- The panel behind a robot's base where the cables from its cabinet plug in. Its earth screw earths the panel alone; the robot's base has an earth wire of its own from the power socket.
- Base: a recess 101 wide and 97 high with 8.5 corners, and M4 threads at ±43 across and ±41 up from its centre. The opening behind is 73 wide and 71 high.
- Power socket: flange 68 x 28, body 43.4 x 19.4 through the panel, two M4 screws 56 apart.
- Two M12 x 1 sockets with 17 mm collars and 7 mm of thread, screwed straight into the panel.
- One M4 earth screw on the inside, with a ring lug.
- Loads: plugging and a tug on the cables. 200 V inside, so the panel must conduct to earth.
- IP40; 3,000 a year.

The panel must be metal for the earth, and thick enough to hold threads. Mild steel S235 at 5 mm gives the M12 sockets five turns and the M4 screws seven. It is laser cut to 100 x 96 mm, 0.5 mm clear of the recess all round, and tapped in a jig. Zinc plating keeps the earth contact good.

All bodies must pass the 73 x 71 mm opening. The power socket stands upright, 20 mm to one side of the centre, in a window of 20 x 44 mm. On the other side, 18 mm out, the two M12 sockets sit one above the other, 24 mm apart. That leaves 7 mm between their collars.

The earth thread lies above them, where the lug has free room. Four M4 screws at the corners hold the panel, and the harness can be connected before it is closed.

The model, in CadQuery:

```python
"""Connector plate."""

import cadquery as cq

CLEAR = {2.5: 2.9, 3: 3.4, 4: 4.5, 5: 5.5, 8: 9}
PANEL_SIZE = (100, 96)
PANEL_THICK = 5
PANEL_SCREWS = tuple((y, z) for y in (-43, 43) for z in (-41, 41))
POWER_SOCKET, DATA_SOCKET, IO_SOCKET, EARTH_POINT = (-20, 0), (18, -20), (18, 4), (14, 26)  # to the left and upward from the panel's centre
POWER_WINDOW, POWER_SCREWS = (20, 44), (-28, 28)

# x upward and y to the left, as the plate stands
window = (
    cq.Workplane("XY")
    .center(*POWER_SOCKET[::-1])
    .rect(*POWER_WINDOW[::-1])
    .extrude(PANEL_THICK)
    .edges("|Z")
    .fillet(2)
)

threads = [(z, POWER_SOCKET[0]) for z in POWER_SCREWS] + [EARTH_POINT[::-1]]
socket_threads = [DATA_SOCKET[::-1], IO_SOCKET[::-1]]

result = (
    cq.Workplane("XY")
    .rect(*PANEL_SIZE[::-1])
    .extrude(PANEL_THICK)
    .edges("|Z")
    .fillet(8)
    .cut(window)
    .faces(">Z")
    .workplane(origin=(0, 0, 0))
    .pushPoints([p[::-1] for p in PANEL_SCREWS])
    .hole(CLEAR[4])
    .faces(">Z")
    .workplane(origin=(0, 0, 0))
    .pushPoints(threads)
    .hole(4)
    .faces(">Z")
    .workplane(origin=(0, 0, 0))
    .pushPoints(socket_threads)
    .hole(12)
)
```
